- Core of a toy monkey's right arm, which shakes a maraca. Fur fabric, 1.5 mm thick, is stretched over it.
- Datum: the shoulder axis, which runs sideways, and the body's middle plane.
- Drive: a 3 mm wire on the shoulder axis. It ends 46 mm out and has a flat on its last 10 mm, 1.1 mm above its axis at mid-swing. The wire's bush ends 32.5 mm out.
- The clothed body reaches 36 mm out.
- Wrist: 21 mm out, 62 mm forward, 24 mm below the axis; it points forward and 8° inward. The hand has a peg 7 mm in diameter and 6 mm long.
- Motion: 15° each way, twice a second, with 0.03 N m at the wire.
- Its own weight returns it after each lift, but the drive has to raise it, so keep it light.
- 60 a year.

A curved, hollow limb at 60 a year doesn't pay for a mould, so it is printed in PA12. The hollow leaves a wall of a little over 1 mm at its thinnest, and a 5 mm hole in the inner face lets the powder out.

That face is flat, 37 mm from the middle, which clears the clothes by 1 mm. A 7 mm boss reaches in to 32.8 mm and runs against the bush with 0.3 mm of play.

Around the wire the shoulder stays solid. The bore is drilled through at 2.3 mm, which spares the flat, and opened to 3.1 mm for its first 3.2 mm only. The rest is broached to a D, so the flat sets the arm's angle and the step stops the wire. Glue takes up the play and keeps the arm on the wire. 0.03 N m at about 0.7 mm is 43 N over a strip of 10 × 1 mm, some 4 MPa, which nylon carries.

The wrist has a 7.2 mm socket for the glued peg, 7 mm long and open to the hollow. Eight shallow ridges twist along the arm and shape the fur into locks.

CAD program (CadQuery, mm):

```python
"""Right shaker arm, mirrored from the left one.

x runs to the monkey's left from the body's middle plane, y to its back from the shoulder axis, and z up from 90 below that axis.
"""

import math
import cadquery as cq


def sin(degrees):
    return math.sin(math.radians(degrees))


def cos(degrees):
    return math.cos(math.radians(degrees))


SHOULDER_Z = 90
CORE_WALL = 1.6
LIMB_LOCKS = 8
LIMB_NAP = 1.7
PEG_D = 7
PEG_L = 6
PEG_PLAY = 0.2
BORE_MOUTH = 4
ARM_X = 37
ARM_SEAM = -18
SHAKER_ARM = (48, 0, 89), (62, -36, 66), 17, (16.5, 16.5, 15, 13, 11.5, 9.5, 7)
SHAKER_WRIST = cq.Plane(cq.Vector(21, -62, 66), cq.Vector(cos(8), -sin(8), 0), cq.Vector(-sin(8), -cos(8), 0))
EAR_X = 22.5
WIRE_HOLE, WIRE_FLAT, FLAT_L = 3.1, 1.1, 10
CRANK_END = 46
BUSH_L = 10


def locks(frame, height, radius, depth, count, row):
    """A section round frame's z, at that height, ridged by locks that twist from row to row."""
    turns = [180 * (k + 0.45 * row) / count for k in range(2 * count)]
    radii = [radius + depth * (-1) ** k * (0.8 + 0.3 * sin(97 * k + 130 * row)) for k in range(2 * count)]
    points = [frame.toWorldCoords((r * cos(a), r * sin(a), height)) for r, a in zip(radii, turns)]
    tangent = (points[1] - points[-1]) * 0.5
    edge = cq.Edge.makeSpline(
        [*points, points[0]],
        tangents=[tangent, tangent],
        parameters=list(range(2 * count + 1)),
        scale=False,
    )
    return cq.Wire.assembleEdges([edge])


CAP_ROWS = (12, 32, 55)


def limb(line, end, grow=0, nap=LIMB_NAP):
    """A shaggy limb, grown by that much, that curves from its round root to the frame end and runs on past it."""
    root, elbow, reach, radii = line
    spine = cq.Edge.makeBezier(
        [cq.Vector(*root), cq.Vector(*elbow), end.toWorldCoords((0, 0, -reach)), end.origin]
    )
    frames, across = [], cq.Vector(1, 0, 0)
    for k in range(len(radii)):
        t = k / (len(radii) - 1)
        point, along = spine.positionAt(t), spine.tangentAt(t)
        across = (across - along * across.dot(along)).normalized()
        frames.append(cq.Plane(point, across, along))
    rows = [(frames[0], -(radii[0] + grow) * cos(a), (radii[0] + grow) * sin(a), sin(a)) for a in CAP_ROWS]
    rows += [(frame, 0, r + 1.06 * grow, r / radii[0]) for frame, r in zip(frames, radii)]
    rows.append((frames[-1], 10, radii[-1] + 1.06 * grow, radii[-1] / radii[0]))
    sections = [
        locks(frame, height, r, nap * fill**2, LIMB_LOCKS, row / 3)
        for row, (frame, height, r, fill) in enumerate(rows)
    ]
    return cq.Workplane(obj=cq.Solid.makeLoft(sections))


def hollow(line, end):
    """The room in a limb's core, which narrows to the socket at its end."""
    socket = cq.Workplane(end).workplane(offset=-PEG_L - 1).circle(2 * PEG_D).extrude(25)
    return limb(line, end, -CORE_WALL - 0.8 * LIMB_NAP, 0).cut(socket)


def cuff(arm, frame):
    """Ends a limb at frame, with a socket for the hand's or foot's peg."""
    return (
        arm.cut(cq.Workplane(frame).circle(1.5 * PEG_D).extrude(15))
        .cut(cq.Workplane(frame).circle((PEG_D + PEG_PLAY) / 2).extrude(-PEG_L - 2))
    )


def flat_bore(arm, frame, depth):
    """A bore down from frame, drilled and broached through into the hollow, for a wire that goes in by depth; its flat faces +y, and its shoulder stops on the step."""
    r, flat = WIRE_HOLE / 2, WIRE_FLAT + 0.05
    half = math.sqrt(r**2 - flat**2)
    broach = (
        cq.Workplane(frame)
        .moveTo(half, flat)
        .threePointArc((0, -r), (-half, flat))
        .close()
        .extrude(-depth - 2)
    )
    return (
        arm.copyWorkplane(cq.Workplane(frame))
        .cskHole(WIRE_HOLE, BORE_MOUTH, 90, depth - FLAT_L)
        .cut(broach)
    )


def arm_core(line, wrist, stock):
    """The hollow core of an arm, flat toward the body, with solid stock that deep at the shoulder."""
    room = (
        hollow(line, wrist)
        .cut(
            cq.Workplane("XY", origin=(0, ARM_SEAM - 2, SHOULDER_Z))
            .box(2 * ARM_X + 4, 80, 120, centered=(True, False, True))
        )
        .cut(cq.Workplane("YZ", origin=(ARM_X, line[0][1], SHOULDER_Z)).circle(6).extrude(stock))
    )
    arm = (
        limb(line, wrist)
        .cut(
            cq.Workplane("XY", origin=(0, ARM_SEAM, SHOULDER_Z))
            .box(2 * ARM_X, 80, 120, centered=(True, False, True))
        )
        .cut(room)
    )
    powder_hole = cq.Workplane("YZ", origin=(ARM_X, -10, SHOULDER_Z - 5)).circle(2.5).extrude(12)
    return cuff(arm, wrist).cut(powder_hole)  # lets the powder out


BORE_X = EAR_X + BUSH_L + 0.3
ARM_BORE = cq.Plane(cq.Vector(BORE_X, 0, SHOULDER_Z), cq.Vector(0, -1, 0), cq.Vector(-1, 0, 0))


def pivoted_arm(line, wrist):
    boss = cq.Workplane(ARM_BORE).circle(3.5).extrude(-(ARM_X + 1 - BORE_X))  # runs against the bush
    arm = arm_core(line, wrist, CRANK_END + 1 - ARM_X).union(boss)
    return flat_bore(arm, ARM_BORE, CRANK_END - BORE_X)


result = pivoted_arm(SHAKER_ARM, SHAKER_WRIST).mirror("YZ")
```
